A drum motor turns round a fixed beam, and this part is its front end. From its outer end, a conveyor bracket takes up to 306 N m on a 40 mm round with two flats 30 mm apart and 41.5 mm long; two 40 mm lip seals run at 53 to 67 mm; a 40 × 80 × 18 mm roller bearing, slid on from outside, sits at 68.5 to 86.5 mm and brings 5,750 N of belt load; and the gearbox face, at 132 mm, has four M10 threads and two 8 mm dowels on a 100 mm circle, with a 34.8 mm pinion standing out 54 mm below the axis. Six 1.6 mm leads, on a 9 mm circle, pass a squeezed 18.5 mm rubber plug into a terminal box, held on the outer end by a hollow M20 × 1.5 screw and two 3 mm pins 30 mm apart; 3,000 are needed yearly.

The wide gearbox joint and the slim bracket end decide the process. A 122 mm bar of this length weighs 12 kg and the finished part about 2 kg, so I forge it in S355, then turn, mill and grind it.

The bracket's middle is 57 mm from the bearing's, so the shaft sees 5,750 × 0.057 = 328 N m. At the 39.4 mm undercut beside the bearing, with a 12.5 mm bore, that is 55 N/mm², low for S355.

The bearing seat is 39.985 mm and the seal tracks are 39.9 mm, so the bearing passes freely over them. A tapered end opens the seal lips. They must then cross the flats, though, whose inner ends are steps 4.95 mm high and, if left sharp, would cut them. So these edges have a 0.4 mm chamfer. That alone can't lift a lip up the step, so at assembly two fillers, flush with the seal tracks, make the flats round while the bearing and the seals pass. The 48 mm body gives the bearing its shoulder and runs into the 12 mm flange with a 5 mm radius.

A 48 mm gap lets the flange pass over the pinion's teeth with 6.6 mm a side. One dowel hole is a slot pointing at the other, so their spacing may vary.

The lead bore widens to 18.5 mm at 39 mm depth. The plug is squeezed against that step from an M20 × 1.5 thread.

The part in CadQuery (millimetres):

```python
"""Front shaft. A flanged forging; z = 0 is its outer end. The leads run through it."""

import math
import cadquery as cq

JOURNAL_PLAY = 0.015  # g6: the main bearings' inner rings stand still under a fixed load, and slide on
END_FLOAT = 0.5  # in the roller bearing, whose rollers slide: room for the hot motor and gearbox to grow
RELIEF_W, RELIEF_DEPTH, RELIEF_R = 2.5, 0.3, 0.5  # the undercut at each ground shoulder, after DIN 509 E
MAIN_BEARING = (40, 80, 18)  # ISO 15: NJ208
MAIN_BEARING_S = 5
MAIN_SHOULDER_S = MAIN_BEARING_S + MAIN_BEARING[2]
SHAFT_D, SHAFT_FLATS, FLAT_SHOULDER = 40, 30, 21.5
FRONT_FLAT_L = 41.5
EDGE_BREAK = 0.4  # at the flats' inner ends: the seal lips cross them at assembly, with fillers on the flats
FRONT_END_S = -FLAT_SHOULDER - FRONT_FLAT_L
SHAFT_BODY_D, JOURNAL_D, JOURNAL_L = 48, SHAFT_D - JOURNAL_PLAY, MAIN_BEARING[2]
TRACK_D, LEAD_IN_L, LEAD_IN_DEPTH = SHAFT_D - 0.1, 4.5, 1.6  # h11: the bearings pass clear over the seals' tracks; a lead-in for the lips
SHAFT_FLANGE_D, SHAFT_FLANGE_T, SHAFT_FLANGE_R, PINION_GAP_D = 122, 12, 5, 48
FLANGE_CIRCLE, FLANGE_SCREW_ANGLES, DOWEL_ANGLES = 100, (-30, 40, 140, 210), (5, 175)
DOWEL_D = 8
DOWEL_SLOT = (DOWEL_D + 1, DOWEL_D + 0.04)  # in the flange, for the second dowel: it points at the first, so that their distance may scatter
CENTRES = 54
RING_W = 24
RING_S = 26
PINION_W, PINION_S, HOB_RUN_OUT = RING_W + 2, RING_S - 1, 18
GEARBOX_S = PINION_S + PINION_W + HOB_RUN_OUT
LEAD_BORE, LEAD_MOUTH_R = 12.5, 3
PORT_D = 20
PORT_DEPTH = 30
SEAL_POCKET_D, SEAL_POCKET_DEPTH = 18.5, 39
BOX_PIN = (3, 12)
BOX_PINS_APART = 30
BOX_PIN_DEPTH = 9
BOX_PINS = [(0, side * BOX_PINS_APART / 2) for side in (-1, 1)]
FLANGE_SCREW = (10, 35, 16, 10, 8)


def tan(degrees):
    return math.tan(math.radians(degrees))


def polar(radius, degrees):
    return radius * math.cos(math.radians(degrees)), radius * math.sin(math.radians(degrees))


r, journal, body, flange, lead = TRACK_D / 2, JOURNAL_D / 2, SHAFT_BODY_D / 2, SHAFT_FLANGE_D / 2, LEAD_BORE / 2
shoulder, length = MAIN_SHOULDER_S + END_FLOAT - FRONT_END_S, GEARBOX_S - FRONT_END_S
back = length - SHAFT_FLANGE_T
floor, ramp = journal - RELIEF_DEPTH, RELIEF_DEPTH / tan(15)

# the half section (radius, z)
shaft = (
    cq.Workplane("XZ")
    .moveTo(r - LEAD_IN_DEPTH, 0)
    .lineTo(r, LEAD_IN_L)
    .lineTo(r, shoulder - JOURNAL_L - 1)
    .lineTo(journal, shoulder - JOURNAL_L)
    # the undercut
    .lineTo(journal, shoulder - RELIEF_W)
    .lineTo(floor, shoulder - RELIEF_W + ramp)
    .lineTo(floor, shoulder - RELIEF_R)
    .tangentArcPoint((floor + RELIEF_R, shoulder), relative=False)
    # the body and the flange
    .lineTo(body - 0.5, shoulder)
    .lineTo(body, shoulder + 0.5)
    .lineTo(body, back - SHAFT_FLANGE_R)
    .tangentArcPoint((body + SHAFT_FLANGE_R, back), relative=False)
    .lineTo(flange - 0.5, back)
    .lineTo(flange, back + 0.5)
    .lineTo(flange, length - 0.5)
    .lineTo(flange - 0.5, length)
    # the bore for the leads
    .lineTo(lead + LEAD_MOUTH_R, length)
    .tangentArcPoint((lead, length - LEAD_MOUTH_R), relative=False)
    .lineTo(lead, SEAL_POCKET_DEPTH)
    .lineTo(SEAL_POCKET_D / 2, SEAL_POCKET_DEPTH)
    .lineTo(SEAL_POCKET_D / 2, PORT_DEPTH)
    .lineTo(PORT_D / 2, PORT_DEPTH)
    .lineTo(PORT_D / 2, 0.5)
    .lineTo(PORT_D / 2 + 0.5, 0)
    .close()
    .revolve(360, (0, 0, 0), (0, 1, 0))
)

# the two flats that a conveyor's bracket takes
flats = (
    cq.Workplane("XY")
    .rarray(SHAFT_FLATS + SHAFT_D, 1, 2, 1)
    .rect(SHAFT_D, SHAFT_D)
    .extrude(FRONT_FLAT_L + 2 * EDGE_BREAK)
    # this cone stays on the shaft, and leaves a chamfer at each flat's inner end
    .cut(cq.Solid.makeCone(r - EDGE_BREAK, r + EDGE_BREAK, 2 * EDGE_BREAK, cq.Vector(0, 0, FRONT_FLAT_L)))
)
box_pins = cq.Workplane("XY").pushPoints(BOX_PINS).circle(BOX_PIN[0] / 2).extrude(BOX_PIN_DEPTH)
shaft = shaft.cut(flats).cut(box_pins)

flange_plane = cq.Workplane("XY", origin=(0, 0, back))
pinion_gap = (  # the output pinion passes here
    flange_plane.center(0, -CENTRES - PINION_GAP_D / 2)
    .slot2D(2 * PINION_GAP_D, PINION_GAP_D, 90)
    .extrude(SHAFT_FLANGE_T)
)
screws = (
    flange_plane.pushPoints([polar(FLANGE_CIRCLE / 2, angle) for angle in FLANGE_SCREW_ANGLES])
    .circle(1.1 * FLANGE_SCREW[0] / 2)
    .extrude(SHAFT_FLANGE_T)
)
dowel = (
    flange_plane.pushPoints([polar(FLANGE_CIRCLE / 2, DOWEL_ANGLES[0])])
    .circle(DOWEL_D / 2)
    .extrude(SHAFT_FLANGE_T)
)
dowel_slot = (
    flange_plane.pushPoints([polar(FLANGE_CIRCLE / 2, DOWEL_ANGLES[1])])
    .slot2D(*DOWEL_SLOT)
    .extrude(SHAFT_FLANGE_T)
)
shaft = shaft.cut(pinion_gap).cut(screws).cut(dowel).cut(dowel_slot)

result = shaft
```
